This shaft is the middle stage of a robot joint's gearbox. It takes torque from a large wheel and drives the joint's output gear.

Along the shaft, from the inner face of the first bearing:
- Taper roller bearing 32004, bore 20 mm, from −15 to 0.
- Output gear: module 2.5, 98 teeth, 25° pressure angle, shift −0.3, at 137.5 mm centres, teeth from 2 to 44 mm. The stage's ratio is 98:12.
- Input wheel with a 21 mm hexagon bore, from 45 to 57.5 mm, pressed on.
- Steel shim ring 17x27, nominally 0.5 mm thick and picked at assembly, from 57.5 to 58 mm.
- Cylindrical roller bearing NJ203, bore 17 mm, from 58 to 70 mm.

Peak torque is 245 N m, reversing, at up to 204 rpm, in oil. Three gearboxes per machine make 60 a year.

With only twelve teeth, the pinion is barely larger than a shaft, so the two are one piece. The teeth are module 2.5 at 25° with a shift of +0.3, which thickens their roots. The tips measure 36.5 mm and the roots 25.25 mm. A 25 mm collar beside them, just under the roots, forms the first bearing's shoulder.

The wheel sits on a hexagon of 21.02 mm, a light press in its 21 mm bore. This carries torque both ways without a key's play. At 245 N m the hexagon sees about 140 MPa in torsion.

Diameters then fall to 17 mm, so wheel and roller bearing go on from the same end.

16MnCr5 is turned and hobbed, then case-hardened for the flanks. Journals and flats are ground afterwards to correct distortion. The teeth are left as hardened.

CAD program (CadQuery, mm):

```python
"""Countershaft."""

import math
import cadquery as cq


def polar(radius, angle):
    return radius * math.cos(math.radians(angle)), radius * math.sin(math.radians(angle))


BEARINGS = {  # bore, outside, width, as sold
    "32004": (20, 42, 15, "taper roller bearing 32004"),
    "NJ203": (17, 40, 12, "cylindrical roller bearing NJ203"),
}
SLIDING_FITS = dict.fromkeys(("32004", "NJ203"), (0.01, -0.01))
SEATS = {size: (bore + SLIDING_FITS[size][0], outside - SLIDING_FITS[size][1], *rest) for size, (bore, outside, *rest) in BEARINGS.items()}
SHIM = 0.5
LEAD_IN = 0.5  # chamfer of seats and shaft ends
PRESS = 0.02
BULL_PINION = (2.5, 12, 0.3, 25)
BACKLASH = 0.04
PINION_END = 45
WHEEL_END = 58
COUNTER_HEX = 21


def tip_diameter(gear):
    module, count, shift, _ = gear
    return module * (count + 2 + 2 * shift)


def tooth_spaces(gear, z0, z1):
    """What the hob takes from a blank: involute flanks, with a tooth on the x axis."""
    module, count, shift, degrees = gear
    pressure, arcs = math.radians(degrees), 3
    base, tip = module * count / 2 * math.cos(pressure), tip_diameter(gear) / 2 + 0.05
    root = tip_diameter(gear) / 2 - 2.25 * module

    def half_tooth(r):
        roll = math.acos(min(1, base / r))
        return math.degrees((math.pi / 2 + 2 * shift * math.tan(pressure) - BACKLASH) / count + math.tan(pressure) - pressure - math.tan(roll) + roll)

    last = math.sqrt(tip ** 2 - base ** 2)
    radii = [math.hypot(base, last * k / (2 * arcs)) for k in range(2 * arcs + 1)]
    spaces = cq.Workplane("XY", origin=(0, 0, z0)).circle(tip + 1)
    for k in range(count):
        a = 360 * k / count
        foot = polar(root, a - half_tooth(base))
        spaces = spaces.lineTo(*foot) if k else spaces.moveTo(*foot)
        for s, flank in ((-1, radii), (1, radii[::-1])):
            points = [polar(r, a + s * half_tooth(r)) for r in flank]
            spaces = spaces.lineTo(*points[0])
            for j in range(0, 2 * arcs, 2):
                spaces = spaces.threePointArc(points[j + 1], points[j + 2])
        spaces = spaces.lineTo(*polar(root, a + half_tooth(base)))
    return spaces.close().extrude(z1 - z0)


def hexagon_waste(flats, z0, z1):
    return (
        cq.Workplane("XY", origin=(0, 0, z0))
        .circle(flats)
        .polygon(6, 2 * flats / math.sqrt(3))
        .extrude(z1 - z0)
    )


def make_countershaft():
    outer, inner = SEATS["32004"], SEATS["NJ203"]
    r_outer, r_inner, r_tip = outer[0] / 2, inner[0] / 2, tip_diameter(BULL_PINION) / 2
    bottom, hex_end, top = -outer[2], WHEEL_END - SHIM, WHEEL_END + inner[2]
    profile = [
        (0, bottom),
        (r_outer - LEAD_IN, bottom),
        (r_outer, bottom + LEAD_IN),
        (r_outer, 0),
        (25 / 2, 0),
        (25 / 2, 1),
        (r_tip - LEAD_IN, 1),
        (r_tip, 1 + LEAD_IN),
        (r_tip, PINION_END - LEAD_IN),
        (r_tip - LEAD_IN, PINION_END),
        (24 / 2, PINION_END),
        (24 / 2, hex_end - LEAD_IN),
        (24 / 2 - LEAD_IN, hex_end),
        (r_inner, hex_end),
        (r_inner, top - LEAD_IN),
        (r_inner - LEAD_IN, top),
        (0, top),
    ]
    return (
        cq.Workplane("XZ")
        .polyline(profile)
        .close()
        .revolve(360, (0, 0, 0), (0, 1, 0))
        .cut(tooth_spaces(BULL_PINION, 0, PINION_END))
        .cut(hexagon_waste(COUNTER_HEX + PRESS, PINION_END, hex_end))
    )


result = make_countershaft()
```
